A bag palletizer has a welded tower of six posts that carries a travelling bridge. This is the post at the left rear, which also holds the bridge's motor. Heights are from the floor; sideways positions are from the post's centre line.

- It stands on a 240 mm square foot plate whose top is at 15 mm, and carries a 150 mm wide beam whose underside is at 2,750 mm. Both are welded on.
- Its front face takes four welded-in threaded bosses, 18 mm in diameter and 20 long, at 25 mm either side and heights of 2,447 and 2,647 mm. The motor bracket bolts to them and pulls with up to 2,600 N.
- A 0.5 kg junction box hangs on the same face by two M5 screws, 40 mm toward the machine's middle, at 2,150 and 2,290 mm.
- When the drive brakes hard, 450 N pushes the top sideways. With both ends held, it may move 0.5 mm.
- Indoors, dusty; 40 a year.

Stiffness sets the section, since the forces are small. I take 150 x 150 x 5 square tube in S235, as wide as the beam above it, so the weld runs face to face. With both ends held, 450 N moves the top by 450 x 2,735³ / (12 x 210,000 x 9.82 million) = 0.37 mm, inside the 0.5 allowed.

The tube is sawn square to 2,735 mm, the distance from foot plate to beam. Everything else is drilled in a jig, through the front wall only. Four 18 mm holes take the bosses, because a 5 mm wall is too thin for a thread that holds the motor bracket. The junction box is light, so its two M5 threads are cut straight into the wall, where they get six turns.

CAD program (build123d, mm):

```python
"""Left rear post."""

from build123d import *

TOWER_TUBE = (150, 150, 5)
SMALL_BOSS = (18, 20)
POST = TOWER_TUBE[0]
POST_X = 1025
HEIGHT = 2900
POST_TOP = HEIGHT - POST
FOOT_T = 15
JUNCTION_Z = 2220
BOX_SCREWS = (-70, 70)
Y_SERVO_Z = 2547
Y_BRACKET_SCREWS = [(x, Y_SERVO_Z + z) for x in (-1050, -1000) for z in (-100, 100)]
CUT = Mode.SUBTRACT


def prism(sketch, axis, a, b, mode=Mode.ADD):
    """Extrudes a sketch from a to b along an axis. Its coordinates are (y, z) for X, (x, z) for Y and (x, y) for Z."""
    a, b = sorted((a, b))
    plane = {"X": Plane.YZ.offset(a), "Y": Plane.XZ.offset(-b), "Z": Plane.XY.offset(a)}[axis]
    extrude(plane * sketch, b - a, dir=plane.z_dir, mode=mode)


def pattern(sketch, spots):
    """Copies of a sketch that don't touch each other."""
    return Sketch([(spot if isinstance(spot, Location) else Pos(*spot)) * sketch.face() for spot in spots])


def circles(d, spots=((0, 0),)):
    with BuildSketch(mode=Mode.PRIVATE) as sketch:
        Circle(d / 2)
    return pattern(sketch.sketch, spots)


def tube(section, axis, a, b=None):
    """A hollow section from a to b, or of the length a about the origin."""
    w, h, wall = section
    with BuildSketch(mode=Mode.PRIVATE) as sketch:
        RectangleRounded(w, h, 2 * wall)
        RectangleRounded(w - 2 * wall, h - 2 * wall, wall, mode=CUT)
    prism(sketch.sketch, axis, *((-a / 2, a / 2) if b is None else (a, b)))


def holes(d, axis, a, b, spots=((0, 0),)):
    prism(circles(d, spots), axis, a, b, CUT)


def wall_holes(d, section, axis, side, spots=((0, 0),)):
    """Holes through one wall of a tube; section: its size along that axis, and its wall."""
    holes(d, axis, side * (section[0] / 2 - section[-1] - 1), side * section[0] / 2, spots)


with BuildPart() as part:
    tube(TOWER_TUBE, "Z", FOOT_T, POST_TOP)
    wall_holes(SMALL_BOSS[0], TOWER_TUBE, "Y", -1, [(x + POST_X, z) for x, z in Y_BRACKET_SCREWS])
    wall_holes(5, TOWER_TUBE, "Y", -1, [(40, JUNCTION_Z + z) for z in BOX_SCREWS])

result = part.part
```
